Ten intermediate gears carry the drive along the side walls of a pipe crawler. Each turns on a 6001 ball bearing (12 x 28 x 8 mm, inner ring 17.1 mm over its shoulder), which this part holds out from the wall; 1,200 are needed a year. The wall is 11 mm of aluminium that must stay watertight, with a blind hole 10 mm across and 8.5 mm deep; measured from its inner face, a bought spacer ring (12 x 16 mm) fills the first 2 mm, the bearing lies from 2 to 10 mm, and the next part inboard stands at 13.5 mm, while the gear pulls across the axis with up to 1,650 N at the bearing's middle.

The hole can't go through the wall, so the pin has to stand out from one side and hold itself. It is turned from 303 bar. A stub of 10.04 mm is pressed 8 mm into the 10 mm hole, half a millimetre short of the bottom, so that the step to the journal seats on the wall.

The journal is 12.008 mm across, a light press in the bearing, and 10 mm long: spacer plus bearing. A 2 mm head keeps the bearing on. At 16.5 mm it stays inside the inner ring's 17.1 mm shoulder and can't rub the outer ring. It ends 12 mm from the wall, 1.5 mm clear of the next part.

The load acts 6 mm from the wall: 1,650 × 6 = 9.9 N·m. On the 10 mm stub that is about 100 MPa, against a yield of about 240 MPa for 303.

CAD program (CadQuery, mm):

```python
"""Idler pin, along z. The wall's inner face lies at z = 47 (HULL_HALF); the stub points to +z, into the wall."""

import cadquery as cq

BREAK, LEAD = 0.3, 0.5  # chamfers: a broken edge, a lead-in
PRESS = 0.04
K5 = 0.008
HULL_HALF = 47
IDLER_PIN_D, IDLER_STUB, IDLER_BEARING = 12, (10, 8), (37, 45)  # the stub's diameter and length

head, (stub, long) = IDLER_BEARING[0], IDLER_STUB

result = (
    cq.Workplane("XY", origin=(0, 0, head - 2))
    .circle(16.5 / 2)
    .extrude(2)
    .faces("<Z")
    .edges()
    .chamfer(BREAK)
    .faces(">Z")
    .workplane()
    .circle((IDLER_PIN_D + K5) / 2)
    .extrude(HULL_HALF - head)
    .faces(">Z")
    .edges()
    .chamfer(BREAK)
    .faces(">Z")
    .workplane()
    .circle((stub + PRESS) / 2)
    .extrude(long)
    .faces(">Z")
    .edges()
    .chamfer(LEAD)
)
```
